- Hangs the port thruster under a survey boat and takes the ground when the boat runs on to a bank.
- Datum: the plane of four stainless insert heads, 2 mm below the hull. They have M5 threads on 148 mm fore and aft by 46 mm across. The rows lie 14 mm inboard and 32 mm outboard of the thruster's axis.
- The thruster has a flat pad 54 mm above its axis with four M4 threads, 32 × 22 mm, centred 16 mm aft of the inserts' centre. The rest of it stays within 46.5 mm of the axis to the side and below. It must never touch ground.
- Outboard of the thruster the hull's side comes down to 13 mm below the datum. It is 55.5 mm from the axis at 6 mm below the datum, and leans away downward.
- A 6 mm cable with its plug already fitted goes up 42 mm ahead of the inserts' centre, on the axis. The 29 mm bung above it must be kept from dropping.
- Grounding load: 530 N up, 265 N aft, 106 N inboard.
- Under water. 150 a year of this hand.

One bent plate can be both mount and skeg, so grounding loads go straight to the inserts and not through the thruster. I use 4 mm 5052, which bends without cracking and resists fresh water.

The level leg is 170 mm long. Four 6 mm holes clamp it on the insert heads, metal on metal. The thruster's M4 screws are countersunk from above, because only 2 mm is free under the hull.

The outboard leg reaches 113 mm below the datum, 8.5 mm lower than the thruster. It stands 2.5 mm clear of it at the side, and its bend nearly 3 mm clear of the hull's side. Its sole is flat for about 62 mm between 12 mm corner radii, so it slides over stones. At the bend, 106 N × 105 mm = 11.1 N m on 170 × 4 mm gives 24 MPa.

The cable passes a 12 mm grommet hole with a 7 mm slot to the inboard edge, so the bracket goes on over the finished lead. The metal round the hole keeps the bung up.

CAD program (CadQuery, mm):

```python
"""Thruster bracket. Carries the port thruster; its outboard leg is the skeg that the boat grounds and stands on.

Drawn in the boat's place: x runs forward from the stern, y to port from the centreline, z up from the skeg's sole.
The datum, the plane of the insert heads, is z = 113; the inserts' centre is at x = 150, the thruster's axis at y = 148."""

import math

import cadquery as cq

SIDES = (1, -1)  # port, starboard
BRIDGE_Z = 115
THRUSTER_X, THRUSTER_Y = 165, 148
LEAD_Z = -27
LEAD_SLOT = 7
PAD_Z = 31
PAD_HOLES = [(a * 16, b * 11) for a in SIDES for b in SIDES]
BRACKET_T, BRACKET_R, BRACKET_EDGE, BRACKET_INBOARD, HEAD_SUNK, BUSH_HOLE = 4, 4, 11, 24, 0.1, 12
INSERT_HEAD_T = 2
BRACKET_Z = BRIDGE_Z - INSERT_HEAD_T
BLOCK_X = 150
BLOCK_SPAN = 148
BLOCK_ROWS = (-14, 32)
BLOCK_SCREWS = [(BLOCK_X + a * BLOCK_SPAN / 2, THRUSTER_Y + y) for a in SIDES for y in BLOCK_ROWS]
BRACKET_L, SKEG_TOP = BLOCK_SPAN + 2 * BRACKET_EDGE, BRACKET_Z - BRACKET_T - BRACKET_R
SKEG_Y, SKEG_SOLE, SKEG_R = THRUSTER_Y + 53, (105, 182), 12  # its outer face; the sole is the lowest point of the boat
GLAND_AT = (THRUSTER_X - LEAD_Z, THRUSTER_Y)
PAD_AT = (THRUSTER_X - PAD_Z, THRUSTER_Y)

under = BRACKET_Z - BRACKET_T


def bracket_plate():
    """The port bracket's level leg, as far as the bend."""
    inner, outer = THRUSTER_Y - BRACKET_INBOARD, SKEG_Y - BRACKET_T - BRACKET_R
    slot_mouth = cq.selectors.BoxSelector(
        (GLAND_AT[0] - LEAD_SLOT, inner - 1, under - 1),
        (GLAND_AT[0] + LEAD_SLOT, inner + 1, BRACKET_Z + 1),
    )
    return (
        cq.Workplane("XY", origin=(BLOCK_X, inner, under))
        .box(BRACKET_L, outer - inner, BRACKET_T, centered=(True, False, False))
        .edges("|Z").edges("<Y").fillet(BRACKET_EDGE)
        .faces(">Z").workplane(origin=(0, 0, BRACKET_Z))
        .pushPoints(BLOCK_SCREWS).hole(6)
        .pushPoints([GLAND_AT]).hole(BUSH_HOLE)
        .moveTo(GLAND_AT[0], GLAND_AT[1] - BRACKET_INBOARD)
        .rect(LEAD_SLOT, 2 * BRACKET_INBOARD).cutThruAll()  # the lead slips in from the edge
        .edges("|Z").edges(slot_mouth).fillet(2)
    )


def skeg_blade():
    """The skeg from the side, as far as the bend."""
    ends = [(BLOCK_X + end * BRACKET_L / 2, SKEG_TOP - drop) for end, drop in ((1, 10), (1, 0), (-1, 0), (-1, 10))]
    return (
        cq.Workplane("XZ", origin=(0, SKEG_Y, 0))
        .polyline([(SKEG_SOLE[0], 0), (SKEG_SOLE[1], 0), *ends]).close()
        .extrude(BRACKET_T)
        .edges("|Y").edges("not >Z").fillet(SKEG_R)
    )


bend_outer = BRACKET_R + BRACKET_T
c45 = math.sqrt(0.5)
bend = (
    cq.Workplane("YZ", origin=(BLOCK_X, SKEG_Y - bend_outer, SKEG_TOP))
    .moveTo(BRACKET_R, 0)
    .lineTo(bend_outer, 0)
    .threePointArc((bend_outer * c45, bend_outer * c45), (0, bend_outer))
    .lineTo(0, BRACKET_R)
    .threePointArc((BRACKET_R * c45, BRACKET_R * c45), (BRACKET_R, 0))
    .close()
    .extrude(BRACKET_L / 2, both=True)
)

bracket = bracket_plate().union(bend).union(skeg_blade())

result = (
    bracket.faces(">Z").workplane(origin=(*PAD_AT, BRACKET_Z))
    .pushPoints(PAD_HOLES)
    .cskHole(4.5, 8.96 + 2 * HEAD_SUNK, 90)
)
```
